A griddle's cooking plate is 3 mm steel, 559 wide and 365 deep, standing on pins near its corners, 531 apart across the width. It must not sag or drum in the middle. Design a stiffener for its underside.

- It runs across the width, centred 185 behind the case's front edge.
- Load: 150 N of food and pressing at mid-span.
- Temperature: up to 300 °C; flames play on it.
- Burner ports lie 83 below the plate. Keep the upper 60 mm of that space open to flame and exhaust, apart from the stiffener's own depth, which may take 20 at most.
- The case's side flanges reach in to 255 from the middle.
- It must stay fixed through years of heating and cooling.
- Number needed: 150,000 a year.

Depth gives stiffness, but a deep rib would hang in the flames. I choose a shallow V-shaped channel, 11 deep, with a flat foot on each side against the plate.

It is 1.5 mm DC01, 46 wide over its feet and 500 long, so it ends 5 mm inside each side flange. Joined to the plate, it raises the second moment of that 46 mm band from 46 x 3³ / 12 = 104 to about 2,800 mm⁴. Even if the rib and its band took the whole load, the stress at the rib's bottom would be 150 x 531 / 4 x 10.4 / 2,800 = 74 MPa.

The sloping sides let hot gas flow round it, and the feet give flat metal for welds along both edges. Bare steel is right here, because zinc would spoil the welds and wouldn't last at 300 °C; it is oiled with the plate.

A progressive die forms it. Two 3 mm holes in one foot locate it in the welding jig.

The model, in CadQuery:

```python
"""Plate rib."""

import math

import cadquery as cq

RIB_L = 500
RIB_H = 11
RIB_T = 1.5
BEND_R = RIB_T  # inside radius

top, low = -RIB_T / 2, RIB_T / 2 - RIB_H
half = [(3.5, low), (11, top), (23, top)]

# Sharp corners of the sheet's two sides, from the corners of its middle line
slope = math.atan2(top - low, half[1][0] - half[0][0])
shift = RIB_T / 2 * math.tan(slope / 2)
upper = [(half[0][0] - shift, RIB_T - RIB_H), (half[1][0] - shift, 0), (half[2][0], 0)]
lower = [(half[0][0] + shift, -RIB_H), (half[1][0] + shift, -RIB_T), (half[2][0], -RIB_T)]
section = (
    [(-y, z) for y, z in upper[::-1]] + upper
    + lower[::-1] + [(-y, z) for y, z in lower]
)


def bend_edges(body, heights):
    """Lengthwise edges at the given heights, without those of the rib's rims."""
    return body.edges("|X").filter(
        lambda e: abs(e.Center().y) < half[2][0] - 1
        and any(abs(e.Center().z - z) < 1e-3 for z in heights)
    )


rib = cq.Workplane("YZ").polyline(section).close().extrude(RIB_L / 2, both=True)
rib = bend_edges(rib, (-RIB_T, RIB_T - RIB_H)).fillet(BEND_R)
rib = bend_edges(rib, (0, -RIB_H)).fillet(BEND_R + RIB_T)

rib = (
    rib.copyWorkplane(cq.Workplane("XY"))
    .pushPoints([(s * (RIB_L / 2 - 30), 18.5) for s in (-1, 1)])
    .hole(3)  # for the welding jig
)

result = rib
```
